- Job: hold the ends of two cord loops in the pulley of an exoskeleton's joint drive, and move to tension them.
- Datum: the pulley's middle plane. One loop turns round the part on each side, centred 12.7 mm from that plane. Its two 2 mm falls lie side by side in a level 4 mm wide.
- The part lies across a slot 14.2 mm wide in the pulley's 16 mm web and travels 9 mm along it.
- An M6 set screw pushes it along the slot, in the middle plane.
- Fixed housing walls stand 16 mm from the middle plane on both sides.
- Load: 1.11 kN in each of the four falls when the joint's brake slips.
- The cord breaks at 5.5 kN a fall. On a round of diameter D it keeps 1 - 0.5/√(D/2) of that; a margin of about four is wanted.
- Dry, indoors. 400 a year.

The cord sets the diameter. A seat of 12 mm keeps 0.80 of its strength, so 4.4 kN against 1.11, a margin of about four. The body is 14 mm, which slides in the slot with 0.2 mm of play and leaves a 1 mm shoulder on both sides of each seat. Each seat runs from 10.7 to 14.7 mm off the middle. The barrel is 31 mm long, 0.5 mm short of each wall.

The screw pushes in the middle and the loops pull near the ends, so the barrel bends: 2.2 kN x 12.7 mm = 28 N m. With the screw's seat cut out, that gives about 120 MPa, which 42CrMo4 takes easily.

All of it is round but for one feature, so it is turned from bar. The mill then sinks a flat seat, 6.5 mm across and 1.5 deep, into its side. The screw's tip sits there and keeps the barrel centred. Tumbling takes off the burrs before blackening, since a sharp edge would cut the cord.

The part in CadQuery (millimetres):

```python
"""Nose barrel."""

import cadquery as cq

GROOVE = 4
OUTER_GROOVE = 12.7
BARREL_D, BARREL_HALF, BARREL_SEAT = 14, 15.5, 12  # the loops lie in its two seats, 6 cord diameters across
PUSH_SEAT = 1.5

d, end, near, far = BARREL_D, BARREL_HALF, OUTER_GROOVE - GROOVE / 2, OUTER_GROOVE + GROOVE / 2
half = [
    (d / 2, near),
    (BARREL_SEAT / 2, near),
    (BARREL_SEAT / 2, far),
    (d / 2, far),
    (d / 2, end - 0.3),
    (d / 2 - 0.3, end),
    (0, end),
]
barrel = (
    cq.Workplane("XZ")
    .polyline(half + [(r, -z) for r, z in half[::-1]])
    .close()
    .revolve(360, (0, 0), (0, 1))
)

# the screw's tip sits here
push_seat = cq.Workplane("YZ", origin=(-d / 2, 0, 0)).circle(6.5 / 2).extrude(PUSH_SEAT)

result = barrel.cut(push_seat)
```
